Behind the motor of a robot joint, one part must carry the rotor's rear bearing and the holding brake. Datum is the motor housing's end face, with plus toward the brake.

- Housing: bore 115.05 mm, outside 122.5 mm; four M3 radial screws at 45°, 135° and so on, 4.8 mm below the face.
- Bearing: 40 x 52 x 7 mm, from -8 to -1, with a wave washer in the next 1.5 mm pressing 38 N on its outer ring.
- Brake: case 103.98 mm, seated at +3, with three M4 x 25 screws through its 18 mm body on a 94 mm circle at 90°, 210° and 330°. It holds 8 N m and carries encoder readers with a 0.4 mm gap, so it must run true to the bearing within 0.05 mm.
- Three 3.5 mm motor leads rise side by side at 0°, just outside the brake.

The windings end at -11.5. The shaft is 39.5 mm thick at the brake. Everything must pass a 123 mm bore. 900 a year.

Concentricity decides the process. Spigot and bearing seat are turned from 6061-T6 in one chucking, so the rotor sits true in its stator.

The plate is 14 mm high. A 115 mm spigot enters the housing by 9 mm, and a 122.5 mm shoulder stops on its end face, still passing the 123 mm bore. The 52 mm H6 seat takes bearing and washer; a 2.5 mm lip behind it supports the washer and leaves a 47 mm hole, well clear of the shaft.

On the brake's side, a rim 2 mm high with a 104 mm bore centres the case. Without it, the screws' clearance could use up much of the readers' 0.4 mm gap. The brake screws engage by 7 mm. Holding 8 N m loads each with 8 / (3 x 0.047) = 57 N.

A notch 14 mm wide, cut in to 50.5 mm radius, lets the three leads rise inside the plate's outline, so the finished drive slides in with its leads attached.

CAD program (CadQuery, mm):

```python
"""Large bearing plate. z = 0 is the spigot's end in the motor; the motor housing's end face lies at z = 9, and +z points toward the brake."""

import cadquery as cq

LEAD_IN = 0.5  # chamfer of bores and spigots
PITCH = {3: 0.5}

PLATE_T, PLATE_LIP, PLATE_SCREW, PLATE_WALL = 12, 3, 3, 4  # bearing plate, and the motor housing round it
BEARING_W = 7  # rotor's rear bearing, 61808 or 61804
WAVE_ROOM = 1.5
BRAKE_RIM = 2
BRAKE_SCREW_ANGLE = 90
NOTCH_R = 3
BEARING_D = 52
BRAKE_D, BRAKE_PCD, BRAKE_SCREW = 104, 94, 4
NOTCH = 14  # width of the motor leads' way through the bearing plate
MOTOR_D = 115


def bearing_plate_section():
    """Its rim centres the brake, and with that the encoders' readers, on the rotor's bearing."""
    bearing, brake = BEARING_D / 2, BRAKE_D / 2
    spigot, seat = MOTOR_D / 2, 1 + BEARING_W + WAVE_ROOM
    outside, rim = spigot + PLATE_WALL - 0.25, PLATE_T + BRAKE_RIM
    return cq.Workplane("XZ").polyline([
        (bearing, LEAD_IN), (bearing + LEAD_IN, 0),
        (spigot - LEAD_IN, 0), (spigot, LEAD_IN),
        (spigot, PLATE_T - PLATE_LIP), (outside, PLATE_T - PLATE_LIP),
        (outside, rim - LEAD_IN), (outside - LEAD_IN, rim),
        (brake + LEAD_IN, rim), (brake, rim - LEAD_IN),
        (brake, PLATE_T), (bearing - 2.5, PLATE_T),
        (bearing - 2.5, seat), (bearing, seat),
    ]).close()


plate = bearing_plate_section().revolve(360, (0, 0, 0), (0, 1, 0))

# The motor's leads rise through a notch at +x, so that they pass the housing's pilot bore with the drive.
notch_floor = BRAKE_D / 2 - 1.5
notch = (
    cq.Workplane("XY")
    .box(MOTOR_D, NOTCH, PLATE_T + BRAKE_RIM, centered=(False, True, False))
    .edges("|Z").fillet(NOTCH_R)
    .translate((notch_floor, 0, 0))
)
plate = plate.cut(notch)

# Tapped holes for the brake
brake_screws = (
    cq.Workplane("XY")
    .polarArray(BRAKE_PCD / 2, BRAKE_SCREW_ANGLE, 360, 3)
    .circle(BRAKE_SCREW / 2)
    .extrude(PLATE_T)
)
plate = plate.cut(brake_screws)

# Blind tapped holes for the housing, half a pitch off the x axis
depth = 6
core = PLATE_SCREW - PITCH[PLATE_SCREW]
drilled = depth + 3 * PITCH[PLATE_SCREW]
mouth = cq.Workplane("YZ", origin=(MOTOR_D / 2 + 0.01, 0, 4.2))
housing_screw = (
    mouth.circle(PLATE_SCREW / 2).extrude(-(depth + 0.01))
    .union(mouth.circle(core / 2).extrude(-drilled))
)
for i in range(4):
    plate = plate.cut(housing_screw.rotate((0, 0, 0), (0, 0, 1), 360 * (i + 0.5) / 4))

result = plate
```
